Laboratory technicians change the stepper of a small stage while the stage stays bolted down, and this part carries the motor and lines it up with the drive. From the shaft's axis and the motor's face, with x negative toward the stage, the motor has a 20 mm square frame, four M2 threads on a 16 mm square, a pilot of 15 x 1.5 mm and 0.03 N m of torque; a 10 mm coupling ends at x -2, and its set screw at x -3.8 is turned from above. The stage's base ends at x -5 and offers two steps at z -3, a slot between them 12.05 wide with its floor at z -6.5, and M2 threads at x -7, y ±7.8; a bearing housing stands at x -9.4, the room above the steps is 20.1 mm wide, and 500 mounts are needed a year.

The mount must slide in from the motor's side and land in the same place each time. I mill it from 6061-T6, with keel, lands and barrel cut from one end.

A 12 mm keel guides it sideways in the slot, two lands set its height, and a heel stops on the end of the base. Small reliefs clear the corners between keel and lands. Two ears, 2.5 mm above the axis, take the M2 screws from above.

The motor bolts to a flange, 20 x 20 x 1.5 mm. Behind it the barrel is octagonal, because a square one would cover the motor screws' heads. The pilot recess is 1.6 mm deep, so the motor seats on its face and not on its pilot. An 11 mm bore clears the coupling and leaves 0.8 mm at the bottom of the keel, which is thin but carries little. A 5 mm hole above gives the key access to the set screw.

CAD program (build123d, mm):

```python
"""Motor mount. Its origin is on the axis, at the motor face."""

from build123d import *

AXIS_Z = 12  # of the shaft, above the base's underside; FLOOR_H and STEP_Z count from there too
CORNER_R = 0.4
LEAD_IN = 0.3
SMALL_BREAK = 0.2
CLEARANCE = {2: 2.2, 2.5: 2.7, 3: 3.4}
CARRIAGE_L = 65
BASE_L = 70
BASE_X0 = -CARRIAGE_L / 2
BASE_X1 = BASE_X0 + BASE_L
FLOOR_H = 5.5
STEP_Z = 9
KEEL_W = 12
MOTOR_X = 42.5
FLANGE, FLANGE_T = 20, 1.5
MOTOR_HOLE_PITCH = 16
PILOT_D, PILOT_DEPTH = 15, 1.6
BARREL_END, BARREL_FLAT, KEY_HOLE_D = 9.3, 4.8, 5  # lengths count from the motor face
HEEL = MOTOR_X - BASE_X1  # the step that stops on the end of the base
FLOOR_GAP = 0.2
KEEL_Z, LAND_Z = FLOOR_H + FLOOR_GAP - AXIS_Z, STEP_Z - AXIS_Z
KEEL_RELIEF_D, KEEL_RELIEF_OUT = 1.6, 0.5  # clears the corners between keel and lands
KEEL_RELIEFS = [(way * (KEEL_W / 2 + KEEL_RELIEF_OUT), LAND_Z - KEEL_RELIEF_OUT) for way in (-1, 1)]
MOUNT_SCREW_X, MOUNT_SCREW_Y, EAR_Z, EAR_R = -7, 7.8, 2.5, 2.1
MOUNT_SCREWS = [(MOUNT_SCREW_X, way * MOUNT_SCREW_Y) for way in (-1, 1)]
COUPLING_BORE = 11
COUPLING_X = MOTOR_X - 22
COUPLING_L = 20
SET_SCREW_IN = 1.8
SET_SCREWS_X = [COUPLING_X + SET_SCREW_IN, COUPLING_X + COUPLING_L - SET_SCREW_IN]
DOWN = (Align.CENTER, Align.CENTER, Align.MAX)


def both_sides(half):
    """A symmetric outline from its right half."""
    return half + [(-u, v) for u, v in reversed(half)]


def plain_hole(d, depth, lead_in=LEAD_IN):
    """Sinks a hole with a chamfered mouth at each current location."""
    Cylinder(d / 2, depth, align=DOWN, mode=Mode.SUBTRACT)
    if lead_in:
        Cone(d / 2, d / 2 + lead_in, lead_in, align=DOWN, mode=Mode.SUBTRACT)


BARREL = both_sides([(BARREL_FLAT / 2, FLANGE / 2), (FLANGE / 2, BARREL_FLAT / 2), (FLANGE / 2, -BARREL_FLAT / 2), (BARREL_FLAT / 2, -FLANGE / 2)])
KEEL = both_sides([(KEEL_W / 2 - LEAD_IN, KEEL_Z), (KEEL_W / 2, KEEL_Z + LEAD_IN), (KEEL_W / 2, LAND_Z)])

with BuildPart() as mount:
    with BuildSketch(Plane.YZ):
        RectangleRounded(FLANGE, FLANGE, CORNER_R)
        with GridLocations(MOTOR_HOLE_PITCH, MOTOR_HOLE_PITCH, 2, 2):
            Circle(CLEARANCE[2] / 2, mode=Mode.SUBTRACT)
    extrude(amount=-FLANGE_T)
    with BuildSketch(Plane.YZ.offset(-FLANGE_T)):
        Polygon(BARREL[::-1], align=None)
    extrude(amount=FLANGE_T - BARREL_END)
    # Keel and lands, as far as the heel
    with BuildSketch(Plane.YZ.offset(-HEEL)):
        with Locations((0, LAND_Z)):
            Rectangle(FLANGE, FLANGE, align=(Align.CENTER, Align.MAX))
        Polygon(KEEL, align=None, mode=Mode.SUBTRACT)
        with Locations(KEEL_RELIEFS):
            Circle(KEEL_RELIEF_D / 2)
    extrude(amount=-BARREL_END, mode=Mode.SUBTRACT)
    # Ears for the hold-down screws
    with BuildSketch(Plane.XY.offset(EAR_Z)):
        with Locations((MOUNT_SCREW_X + EAR_R, 0)), GridLocations(0, 2 * (MOUNT_SCREW_Y - EAR_R) + FLANGE, 1, 2):
            RectangleRounded(FLANGE, FLANGE, EAR_R, align=(Align.MAX, Align.CENTER))
    extrude(amount=FLANGE, mode=Mode.SUBTRACT)
    with Locations([(x, y, EAR_Z) for x, y in MOUNT_SCREWS]):
        plain_hole(CLEARANCE[2], EAR_Z - LAND_Z, 0)
    # Motor pilot, coupling room, and the key hole over the coupling's set screw
    with Locations(Plane.YZ):
        plain_hole(PILOT_D, PILOT_DEPTH)
        plain_hole(COUPLING_BORE, BARREL_END, 0)
    with Locations((SET_SCREWS_X[1] - MOTOR_X, 0, FLANGE / 2)):
        plain_hole(KEY_HOLE_D, FLANGE / 2, SMALL_BREAK)

result = mount.part
```
